- Job: the upright of a welding robot's floor stand, carrying the arm above a foot plate.
- Below: a flat steel foot plate, 500 mm square. Above: a flat steel plate, 330 mm square. Their facing sides are 585.4 mm apart.
- M16 threads for the arm's screws run right through the top plate at the corners of a 260 mm square about the centre; they must stay open from below. Two 16 mm dowel holes run through it too, 92 mm ahead of the centre and 135 mm to the left and right of it.
- A cable tray hangs on the front, left and right sides. On each it needs four M8 fixings, 80 mm either side of the middle, 486 and 548 mm above the foot plate.
- Load: the arm's shoulder drive bends it with 1,557 N m at its peak, the swing drive twists it with 852 N m. Bending here may move the arm's wrist, 1.44 m out, by 0.1 mm at most.
- Workshop floor, spatter and dust. 1,500 a year.

Tilt decides the size, not strength. A 250 mm square tube with 12 mm wall has a second moment of area of about 1.05 × 10⁸ mm⁴. Under 1,557 N m its top tilts by 0.04 mrad, which is 0.06 mm at the wrist; the stress is only about 2 MPa. A 150 × 8 tube would move 0.4 mm.

250 mm is also about as wide as the top plate's holes allow: with its 16 mm corner radius, the tube passes inside the M16 threads, and its sides lie 2 mm inside the dowel holes. A fillet weld would run into those two holes, so it must stop 10 mm short of each on either side. At the corners the M16 threads begin 5.7 mm from the tube, so the weld's leg may be 5 mm at most.

It is stock tube in S235, which welds readily to both plates, sawn square to 585.4 mm. The 12 mm wall holds M8 threads directly, one and a half diameters deep, so the closed tube needs no nuts inside. The twelve holes on three sides are the only machining. The back stays plain. Paint goes on with the finished stand.

The part in CadQuery (millimetres):

```python
"""Column."""

import cadquery as cq


def corners(u0, u1, v0, v1):
    return [(u0, v0), (u1, v0), (u1, v1), (u0, v1)]


PEDESTAL_H = 645
PLATE_T, TOP_T = 20, 19.6  # the top plate is ground flat after welding
COLUMN, COLUMN_WALL, COLUMN_R = 250, 12, 16
COLUMN_L = PEDESTAL_H - 2 * PLATE_T - TOP_T
TRAY_Z = PEDESTAL_H - 152
TRAY_T = 3
COLLAR_H = 122
COLLAR_HOLES = corners(-80, 80, 30, COLLAR_H - 30)
COLLAR_Z = TRAY_Z + TRAY_T - 2 * PLATE_T
TAP_D = 8  # M8, through the wall

bore = (
    cq.Workplane("XY")
    .rect(COLUMN - 2 * COLUMN_WALL, COLUMN - 2 * COLUMN_WALL)
    .extrude(COLUMN_L)
    .edges("|Z")
    .fillet(COLUMN_R - COLUMN_WALL)
)

# tray collar: right and left sides
side_taps = (
    cq.Workplane("XZ", origin=(0, 0, COLLAR_Z))
    .pushPoints(COLLAR_HOLES)
    .circle(TAP_D / 2)
    .extrude(COLUMN, both=True)
)

# tray collar: front
front_taps = (
    cq.Workplane("YZ", origin=(0, 0, COLLAR_Z))
    .pushPoints(COLLAR_HOLES)
    .circle(TAP_D / 2)
    .extrude(COLUMN)
)

column = (
    cq.Workplane("XY")
    .rect(COLUMN, COLUMN)
    .extrude(COLUMN_L)
    .edges("|Z")
    .fillet(COLUMN_R)
    .cut(bore)
    .cut(side_taps)
    .cut(front_taps)
)

result = column
```
